A toy robot's case is two moulded shells that open front to back, so neither can have upright screw bosses; this part gives the base something to screw to, and ties both shells to it in height; screws of their own hold the shells together front to back. With z up from the table and x back from the seam, the base's four 2.9 × 9.5 mm screws come up at (−56, ±13) and (50, ±34), their heads seated at z 19.5 in pillars that end at z 21.5. There the shells' inner wall is an oval reaching about 72 mm ahead, 70 mm behind and 81 mm to each side, with pairs of 12 mm wide shelves beside the screws that leave a gap from z 21.5 to 23.8 and reach 6 mm in from the outer skin. It slides in from behind before the rear shell closes, holds up a base of about 0.35 kg when the robot is lifted, and is needed 20,000 times a year. The base brings its two wheels up through the middle, to z 40; their outer front corners stand at (−44, ±52.5), before rounding to a 1 mm radius.

A closed ring suits this: once both shells are shut, it is trapped in their shelves and needs no fastener of its own. It is moulded in ABS, parted in its plate.

The plate is 2 mm thick, which leaves about 0.3 mm in the shelves' gap. It follows the wall with 0.3 mm of room and is 7 mm wide, and the shelves lap it by about 3 mm. Its inner edge clears the wheels by about 1.4 mm, so it can't grow much wider there.

Round each screw the ring widens to a 16 mm disc with a boss on top, 9 mm high from the plate's underside. A screw seated at z 19.5 ends at z 29, so 7.5 mm of it lies in the frame, and the boss ends 1.5 mm above its tip.

A rib 2.8 mm high runs along the inner edge, clear of the shelves. It stiffens the ring between screws, where the plate alone would flex.

CAD program (CadQuery, mm):

```python
"""Base frame."""

import math
import cadquery as cq

WALL = 2.5  # shells and base
DRAFT = 0.6  # degrees on bosses and their holes
BODY_ROWS = [(3, 67, 67, 76), (30, 78, 74, 86), (60, 83, 76, 89), (90, 81, 74, 87), (120, 72, 67, 79), (150, 53, 54, 60), (175, 27, 35, 34)]
BIG = (2.9, 2.3, 3.2, 5.8)
FRAME_Z = 21.5
FRAME_T = 2
FRAME_W = 7
FRAME_BOSS_H = 9
FRONT_SCREW, REAR_SCREW = (-56, 13), (50, 34)
SIDES = (-1, 1)  # left, right


def sin(degrees):
    return math.sin(math.radians(degrees))


def cos(degrees):
    return math.cos(math.radians(degrees))


def tan(degrees):
    return math.tan(math.radians(degrees))


def girth(z, inset=0):
    """Front depth, rear depth and half width of the body at a height, on one smooth curve through its rows."""
    def size(z, k):
        return sum(row[k] * math.prod((z - other[0]) / (row[0] - other[0]) for other in BODY_ROWS if other is not row) for row in BODY_ROWS)
    return [size(z, k) - inset * math.hypot(1, size(z + 0.5, k) - size(z - 0.5, k)) for k in (1, 2, 3)]


def loop(point, count):
    """A smooth closed outline through point(angle) at even angles."""
    points = [cq.Vector(*point(360 * k / count)) for k in range(count)]
    return cq.Wire.assembleEdges([cq.Edge.makeSpline(points, periodic=True, parameters=list(range(count + 1)))])


def waist(z, inset=0, at=None):
    """The body's outline at height z, laid at another height if one is given."""
    front, rear, half = girth(z, inset)
    return loop(lambda a: ((rear if cos(a) > 0 else front) * cos(a), half * sin(a), z if at is None else at), 16)


def pillar(diameter, length):
    """A drafted round: its tip on z = 0, its root below."""
    return cq.Workplane(obj=cq.Solid.makeCone(diameter / 2 + length * tan(DRAFT), diameter / 2, length, cq.Vector(0, 0, -length)))


def pilot(screw, depth):
    """The drafted hole of a tapping screw, from z = 0 down, with a lead-in."""
    r = screw[1] / 2 + 0.04
    return (
        cq.Workplane("XZ")
        .polyline([(0, 0), (r + 0.3, 0), (r, -0.3), (r - depth * tan(DRAFT), -depth), (0, -depth)])
        .close()
        .revolve(360, (0, 0, 0), (0, 1, 0))
    )


BASE_SCREWS = [(x, side * y) for x, y in (FRONT_SCREW, REAR_SCREW) for side in SIDES]

inset, top, boss = WALL + 0.3, FRAME_Z + FRAME_T, FRAME_Z + FRAME_BOSS_H
ring = cq.Solid.extrudeLinear(waist(FRAME_Z, inset), [waist(FRAME_Z, inset + FRAME_W)], cq.Vector(0, 0, FRAME_T))
pads = (
    cq.Workplane("XY", origin=(0, 0, FRAME_Z))
    .pushPoints([(x + math.copysign(4.5 if x < 0 else 2.5, x), y + math.copysign(1.5, y)) for x, y in BASE_SCREWS])
    .circle(8)
    .extrude(FRAME_T)
)
frame = cq.Workplane(obj=ring).union(pads)

outer, inner = (
    cq.Solid.makeLoft([waist(FRAME_Z, inset + FRAME_W - back, at=top), waist(FRAME_Z, inset + FRAME_W - back + lean, at=top + 2.8)])
    for back, lean in ((1.9, 0.06), (0.4, -0.06))
)
frame = frame.union(cq.Workplane(obj=outer).cut(cq.Workplane(obj=inner)))  # rib

for x, y in BASE_SCREWS:
    frame = frame.union(pillar(BIG[3], FRAME_BOSS_H - 1).translate((x, y, boss)))
for x, y in BASE_SCREWS:
    lead_in = cq.Solid.makeCone(BIG[1] / 2 + 0.3, BIG[1] / 2 - 0.1, 0.4, cq.Vector(x, y, FRAME_Z))
    frame = frame.cut(pilot(BIG, FRAME_BOSS_H).translate((x, y, boss))).cut(cq.Workplane(obj=lead_in))

result = frame
```
